Datum: middle of the part's foot on the circuit board; x across the air, y along it toward the fan, z up. Millimetres.

- Cools two insulated rectifiers in a power supply: 13.5 W together in air of 58 °C at about 0.5 m/s. A thermostat on the part trips at 100 °C.
- Rectifiers: backs at x = 3.05, M3 screws at y = -18 and 6, z = 19. Thermostat: back at x = -3.05, screw at y = 16, z = 19. Heat sink compound, 0.05 thick, lies under each.
- M3 screws from under the board at y = -6 and 23.
- Below: a choke at x = 12 to 29, up to z = 32.7; a transformer at x = -38 to -12, up to z = 29.3.
- Above: a steel lid at z = 75.6. The fan starts at y = 35.8.
- Mains parts begin at x = -41; keep 7 away.
- 200 a year.

There is little floor space but free height over the choke and the transformer, so the sink is a tree: a 6 mm web on the board with its fins at the top. The section is constant along the air, which suits a 6063 extrusion, sawn to 52 mm, drilled and tapped.

Six fins, 54 mm wide and 2 mm thick, stand at a pitch of 6.5 mm. The lowest ends at z = 37.5, 4.8 mm above the choke; a seventh would run into it. The top is at 72 mm, 3.6 mm under the lid.

The surface is about 0.04 m². At some 13 W/m²K that makes 2 K/W, so 13.5 W bring the sink to 58 + 27 = 85 °C, below the thermostat's 100.

The device holes go right through the web. The two foot holes are 9 mm deep.

The part in CadQuery (millimetres):

```python
"""Rectifier heat sink. Its fins spread over transformer and choke, before the fan."""

import cadquery as cq

M3 = 3
TAP_DEEP = 9
PSU_SINK_WEB = 6
PSU_FIN_PITCH = 6.5
RECTIFIER_SINK = dict(length=52, height=72, fin=(54, 2), count=6, feet=(-6, 23), seats=(-18, 6, 16))
TO220_Z = 19


def fin_heights(height, fin, count):
    return [height - fin[1] / 2 - PSU_FIN_PITCH * k for k in reversed(range(count))]


def finned_web(length, height, fin, count, feet, seats):
    """An extruded web with fins at its head; it stands on the board, along the air"""
    web = cq.Workplane("XY").box(PSU_SINK_WEB, length, height, centered=(True, True, False))
    fins = (
        cq.Workplane("XZ")
        .pushPoints([(0, z) for z in fin_heights(height, fin, count)])
        .rect(*fin)
        .extrude(length / 2, both=True)
    )
    foot_holes = (
        cq.Workplane("XY")
        .pushPoints([(0, y) for y in feet])
        .circle(M3 / 2)
        .extrude(TAP_DEEP)
    )
    seat_holes = (
        cq.Workplane("YZ")
        .pushPoints([(y, TO220_Z) for y in seats])
        .circle(M3 / 2)
        .extrude(PSU_SINK_WEB, both=True)
    )
    return web.union(fins).cut(foot_holes).cut(seat_holes)


result = finned_web(**RECTIFIER_SINK)
```
